- Two beams, one on each side, hang an aircraft's body from its wing. This brief covers either.
- The beam stands on edge with its faces at y 85 and 91. It runs from x 637.5 to 1,052.5 and sits in open-topped notches in a 4 mm frame at each end.
- A 3 mm tray is bonded under it at z 381.
- The deck's inside passes over it at about z 427 (x 640), 433 (x 850) and 411 (x 1,050). Ahead of x 680 a hatch ledge needs 3 mm more.
- Through it pass the wing's 32 mm sleeve at x 800.4, z 401.2, a 12 mm dowel at x 947.1, z 392.2, and the leads of a connector, which need a 40 x 16 mm opening at x 890.3, z 397.7, tilted nose-up by 3.5°.
- Tank straps, 25 mm wide and 1 mm thick, cross under it at x 705, 830 and 945.
- Load: 485 N up from the wing at 3 g. The body's weight acts about 70 mm ahead of the sleeve, so the sleeve pushes up with 715 N and the dowel down with 230 N. The fuel lies 45 mm behind the sleeve, so with an empty tank the dowel's load rises to about 280 N.
- 160 a year.

The beam must hold sleeve and dowel in exact relation, since they set the wing's angle. One laser cut in 6 mm plywood makes both holes together, with 0.2 mm of play for glue.

The sleeve bears on 32 x 6 mm, so 715 N gives 3.7 MPa. It pushes upward, where about 15 mm of wood remains under the deck. Below it only 4 mm is left, and under the dowel, over a strap notch, 3.6 mm. The tray bonded along the lower edge backs the first place, but a strap lies between it and the second. The dowel's load, 280 N with an empty tank, presses down on just that place: across the 12 mm hole it bends the 3.6 mm of wood to about 32 MPa, where birch plywood bears about 40 along its face grain, which must therefore run along the beam. I accept that because the wing's height is fixed between tray and deck.

The top edge follows the deck's inside, so it can be bonded along its length, and steps down under the hatch ledge. Full-depth ends fill the frames' notches.

Three notches, 27 mm wide and 1.5 mm high, let the straps pass between beam and tray. Three 26 mm holes save weight at x 700, 740 and 848, clear of the sleeve and the dowel.

The model, in build123d:

```python
"""Wing beam. One of the two beams over the tank that take the wing's sleeve and dowel.
It is drawn lying flat: x is the aircraft's x, y is the aircraft's z, and the thickness runs along z from 0."""

import math
from build123d import *

UPPER = 1
GLUE = 0.2  # glue line under a skin
PLAY = 0.2  # added to a plywood slot or a printed seat
DRAFT = 2  # of formed shells at their seam
THIN_PLY = 3
PLY = 4
THICK_PLY = 6
POD_SEAM_Z = 280
POD_END_X = 1282
POD = (POD_SEAM_Z, (
    (0, 9, 271, 289, 2.0, 2.0),
    (5, 24, 256, 304, 2.0, 2.0),
    (18, 41, 239, 326, 2.1, 2.0),
    (44, 60, 225, 351, 2.3, 2.1),
    (150, 100, 205, 403, 2.8, 2.2),
    (300, 129, 195, 434, 3.3, 2.3),
    (450, 142, 195, 438, 3.7, 2.5),
    (640, 146, 198, 440, 4.0, 3.2),
    (850, 146, 203, 442, 4.0, 3.8),
    (1050, 138, 208, 421, 4.0, 3.7),
    (1180, 106, 221, 400, 3.6, 3.2),
    (POD_END_X, 61, 246, 384, 3.2, 3.0),
))
POD_WALL = 1.2
POD_STEP = 22
UNDER_SKIN = POD_WALL + GLUE
UNDER_RIM = 4.1  # clears a hatch's rim and its seal
HATCHES = {"front": ((150, 88, 35), (300, 117, 400), (470, 127, 900), (666, 128, 60)), "top": ((822, 62, 25), (1205, 55, 30))}
RIM_LAP = {"front": ((12, 4), (24, 7)), "top": ((10, 9), (12, 19))}
LEG_X, LEG_W = (610, 1080), 55
FRONT_TANK_FRAME_X = LEG_X[0] + LEG_W / 2
REAR_TANK_FRAME_X = LEG_X[1] - LEG_W / 2 - PLY
TANK_TRAY_Z = 378
BEAM_Y, BEAM_WINDOWS = 85, ((700, 740, 848), 26)  # inner faces; the lightening holes' x and diameter
TANK_STRAP_W = 25
STRAP_T = 1.0
TANK_STRAPS_X = (705, 830, 945)
WING_AT, INCIDENCE = (672, 0, 399), 3.5
JOINER_AT = (128, 10)
CENTRE_SLEEVE_D = 32
DOWEL_AT = (275, 10)
DOWEL_D = 12
WING_PLUG_AT = (218, 12)
WING_PLUG = (40, 16, 16)


def through(rows, x):
    """The row at x, on smooth curves that pass through the rows and never overshoot them; straight on past the ends."""
    k = min(max(sum(row[0] <= x for row in rows) - 1, 0), len(rows) - 2)
    step = rows[k + 1][0] - rows[k][0]
    t = (x - rows[k][0]) / step
    out = []
    for i in range(1, len(rows[0])):
        before, here, after = ((rows[j + 1][i] - rows[j][i]) / (rows[j + 1][0] - rows[j][0]) for j in (max(k - 1, 0), k, min(k + 1, len(rows) - 2)))
        p, q = (2 * here * other / (here + other) if here * other > 0 else 0 for other in (before, after))
        a, b = rows[k][i], rows[k + 1][i]
        curve = (1 + 2 * t) * (1 - t) ** 2 * a + t * (1 - t) ** 2 * step * p + t * t * (3 - 2 * t) * b + t * t * (t - 1) * step * q
        out.append(curve if 0 <= t <= 1 else a + (b - a) * t)
    return out


def skin_point(body, x, turn, side, inset=0.0, plate=0.0):
    """A point of the body's skin: turn runs from 0 at the right seam to 180 at the left, over the upper or the lower side. plate: for the square edge of a frame so thick."""
    seam_z, rows = body

    def point(x, turn):
        half, bottom, top, n_below, n_above = through(rows, x)
        high, n = (top - seam_z, n_above) if side > 0 else (bottom - seam_z, n_below)
        c, s = math.cos(math.radians(turn)), math.sin(math.radians(turn))
        r = (abs(c) ** n + abs(s) ** n) ** (-1 / n)
        lean = math.tan(math.radians(DRAFT)) * abs(high) * r * s * (1 - r * s)
        return (half - lean) * r * c, seam_z + high * r * s

    (y, z), (y0, z0), (y1, z1), (y2, z2) = point(x, turn), point(x, turn - 0.1), point(x, turn + 0.1), point(x + 0.1, turn)
    run = math.hypot(y1 - y0, z1 - z0)
    ny, nz = side * (z1 - z0) / run, side * (y0 - y1) / run
    taper = abs((y2 - y) * ny + (z2 - z) * nz) / 0.1
    depth = inset * math.hypot(1, taper) + taper * plate / 2
    return Vector(x, y - ny * depth, seam_z if turn in (0, 180) else z - nz * depth)


def deck_turn(x, y, inset=0.0, side=UPPER):
    """How far round the deck, or the hull, the point over y lies."""
    low, high = 0, 180
    for _ in range(24):
        turn = (low + high) / 2
        low, high = (turn, high) if skin_point(POD, x, turn, side, inset).Y > y else (low, turn)
    return turn


def deck_z(x, y, inset=0.0, side=UPPER):
    return skin_point(POD, x, deck_turn(x, y, inset, side), side, inset).Z


def stations(x0, x1, step):
    count = max(round((x1 - x0) / step), 2)
    return [x0 + (x1 - x0) * k / count for k in range(count + 1)]


def root_holes(grow=0.0, sleeve=CENTRE_SLEEVE_D, plug=PLAY):
    """What passes from the pod into a wing, in the wing's x and z: sleeve, dowel and plug."""
    with BuildSketch() as holes:
        for at, diameter in ((JOINER_AT, sleeve), (DOWEL_AT, DOWEL_D)):
            with Locations(at):
                Circle((diameter + PLAY) / 2 + grow)
        with Locations(WING_PLUG_AT):
            SlotOverall(WING_PLUG[0] + plug + 2 * grow, WING_PLUG[1] + plug + 2 * grow)
    return holes.sketch


def window(half, bottom, top, radius=10, y=0):
    with BuildSketch() as opening:
        with Locations((y, (bottom + top) / 2)):
            Rectangle(2 * half, top - bottom)
        if radius:
            fillet(opening.vertices(), radius)
    return opening.sketch


def plate(thick, outline, *cutouts):
    """A flat piece: its outline less the cut-outs."""
    with BuildPart() as piece:
        with BuildSketch():
            add(outline)
            for cutout in cutouts:
                add(cutout, mode=Mode.SUBTRACT)
        extrude(amount=thick)
    return piece.part


def holes(diameter, places):
    with BuildSketch() as circles:
        with Locations(*places):
            Circle(diameter / 2)
    return circles.sketch


x0, x1, y, bottom = FRONT_TANK_FRAME_X, REAR_TANK_FRAME_X + PLY, BEAM_Y + THICK_PLY, TANK_TRAY_Z + THIN_PLY
rim_end = HATCHES["front"][-1][0] + RIM_LAP["front"][0][0] + 2
top = [(x, deck_z(x, y, UNDER_SKIN)) for x in stations(rim_end, x1, POD_STEP)]
under_rim = deck_z(x0, y, UNDER_RIM)
with BuildSketch() as outline:
    with BuildLine():
        Spline(*top)
        Polyline(top[-1], (x1, bottom), (x0, bottom), (x0, under_rim), (rim_end, under_rim), top[0])
    make_face()
strap_notches = [window(TANK_STRAP_W / 2 + 1, 0, bottom + 1.5 * STRAP_T, 0, x) for x in TANK_STRAPS_X]
lightening_holes = holes(BEAM_WINDOWS[1], [(x, (bottom + deck_z(x, y, UNDER_SKIN)) / 2) for x in BEAM_WINDOWS[0]])

result = plate(THICK_PLY, outline.sketch, Location((WING_AT[0], WING_AT[2]), (0, 0, -INCIDENCE)) * root_holes(), lightening_holes, *strap_notches)
```
